Below the cargo floor of a vehicle, a box of power electronics stands in an opening of the deck. It needs a lid that a mechanic can take out upward. Datum: the middle of the opening, on the deck's top face.

- The deck opening is 352 × 496
- Fixing points for M4 at y ±261, x 0 and ±150; none are possible along the sides
- A soft rubber bulb on the box's rim stands 2 above the datum and must be pressed level with it; it pushes back with about 0.05 N/mm
- Cables run along one side, from x 188 outward
- The cargo floor is 40 above; the lid leaves through a 400 × 570 window in it, with 20 corner radii
- Damp, dust and vibration
- 200 a year

The screws sit only at the two ends, so each long side must hold the seal down over 522 mm by itself. A flat 2 mm sheet would bow by far more than the 2 mm of squeeze. I fold both long edges up by 16 mm. With a 30 mm strip of the flat, such an edge has about 1,700 mm⁴, and it bows by 5 × 0.05 × 522⁴ / (384 × 70,000 × 1,700) = 0.4 mm. Most of the squeeze remains.

The lips point up because the underside has to lie flat on deck and seal. At 16 mm they stay well below the cargo floor.

The lid is 372 × 546 mm. It laps the opening by 10 mm at the sides and 25 at the ends, clears the cables by 2 mm and passes the floor window with 10 mm or more to spare. It is 5052, laser-cut with six 4.5 mm holes, folded and anodised.

CAD program (CadQuery, mm):

```python
"""Electronics lid. It lies on the deck, and comes out through the cargo floor."""

import cadquery as cq

PANEL = 2
CLEAR = {3: 3.4, 4: 4.5, 5: 5.5, 6: 6.6, 8: 9, 10: 11, 12: 12.2, 22: 22.3}  # clearance holes
WHEELBASE = 670  # the vehicle's; the places of the lid's screws are reckoned from its axles
AXLE_Y = WHEELBASE / 2
TUNNEL = 108
LIP_HOLE = 20
LIP_Y = AXLE_Y - TUNNEL / 2 - LIP_HOLE
DECK_SCREW_X = (-150, 0, 150)
LID = (372, 546)
LID_LIP = 16

LID_SCREWS = [(x, s * LIP_Y) for x in DECK_SCREW_X for s in (-1, 1)]

wide, long = LID

# the room between the two flanges
inside = (
    cq.Workplane("XY", origin=(0, 0, PANEL))
    .box(wide - 2 * PANEL, long, LID_LIP - PANEL, centered=(True, True, False))
    .edges("|Y and <Z")
    .fillet(PANEL)
)

lid = (
    cq.Workplane("XY")
    .box(wide, long, LID_LIP, centered=(True, True, False))
    .edges("|Y and <Z")
    .fillet(2 * PANEL)
    .cut(inside)
    .faces("<Z")
    .workplane(origin=(0, 0, 0))
    .pushPoints(LID_SCREWS)
    .hole(CLEAR[4])
)

result = lid
```
